A small robot's lift has two belt stages. This shaft joins them: a large pulley drives it, and a small one beside it pulls the lift belt.

Positions run along the shaft from the outer face of the first bearing.

- Two ball bearings, 12 x 28 x 8 mm, at 0 to 8 and 22 to 30 mm; inner rings 17 mm outside
- Large pulley: bore 12 mm, from 30 to 47.5 mm, for a 4 x 4 x 14 key
- Small pulley: bore 10 mm, from 47.5 to 67.5 mm, for a 3 x 3 x 16 key; belt middle at 57.5 mm
- A wall stands at 73.4 mm
- Peak torque 4 N m; lift belt pulls sideways with 470 N at the peak, the driving belt with 157 N at 41.5 mm; 375 rpm, both ways
- Dry indoor use
- 300 a year

Both pulleys overhang the second bearing, so bending decides. The torque takes 314 N from the lift belt and 105 N from the driving one, but both runs of a belt pull on the shaft, together with about 1.5 times as much. The worst section is the start of the large pulley's keyway, 25.5 mm from the lift belt and 9.5 mm from the driving one: at most 470 x 25.5 + 157 x 9.5 = 13,480 N mm on about 132 mm³, or 102 MPa. C45 steel bears that in rotation, and it turns and grinds well.

The shaft is turned in steps that fall toward the pulleys, so everything on that side slides on from one end. A 16 mm collar, 14 mm long, stands between the bearings and touches only their inner rings.

The 12 mm part ends 0.5 mm before the large pulley does. The small pulley therefore seats against its neighbour and not on the shaft's step. Its seat is 9.98 mm, for a sliding fit. Both keyways have round ends and lie on the same side, so they are milled in one clamping. They are 2.5 and 1.8 mm deep. The shaft is 68.5 mm long and stays 4.9 mm off the wall.

CAD program (CadQuery, mm):

```python
"""Jackshaft, along z. z = 0 lies 8.5 mm from the outer face of the first bearing, toward the pulleys."""

import cadquery as cq

LEAD_IN = 0.5
AT5_FLANGE, AT5_RIM = 1.5, 17  # AT5 with steel cords: eight teeth in mesh carry 450 N, the cords 1260 N
JACK_LEFT = -10
JACK_RIGHT = 21.5
JACK_LIP = 1.5
JACK_BEARING = (12, 28, 8)  # 6001
JACK_COLLAR, JACK_END_D, JACK_END = 16, 10, 60
# w, length, shaft, sunk, x
REDUCTION_KEY, LIFT_KEY = (4, 14, JACK_BEARING[0], 2.5, 30.5), (3, 16, JACK_END_D, 1.8, 50)  # DIN 6885 A
LIFT_BELT_X = 49


def turned(profile):
    """The solid of a profile (radius, z) about z."""
    return cq.Workplane("XZ").polyline(profile).close().revolve(360, (0, 0), (0, 1))


JACK_START, JACK_STEP = JACK_LEFT + JACK_LIP, LIFT_BELT_X - AT5_RIM / 2 - AT5_FLANGE


def jackshaft_profile():
    r, end, w, c = JACK_BEARING[0] / 2, JACK_END_D / 2 - 0.01, JACK_BEARING[2], LEAD_IN
    return [(0, JACK_START), (r - c, JACK_START), (r, JACK_START + c), (r, JACK_START + w), (JACK_COLLAR / 2, JACK_START + w), (JACK_COLLAR / 2, JACK_RIGHT - w), (r, JACK_RIGHT - w),
            (r, JACK_STEP - 2 * c), (r - c, JACK_STEP - c), (end, JACK_STEP - c), (end, JACK_END - c), (end - c, JACK_END), (0, JACK_END)]


def parallel_key(w, length, shaft, sunk, x):
    """In its place along its shaft, on the +x side."""
    return (
        cq.Workplane("YZ")
        .workplane(offset=shaft / 2 - sunk)
        .center(0, x)
        .slot2D(length, w, 90)
        .extrude(w)
    )


shaft = turned(jackshaft_profile())
for key in (REDUCTION_KEY, LIFT_KEY):
    shaft = shaft.cut(parallel_key(*key))

result = shaft
```
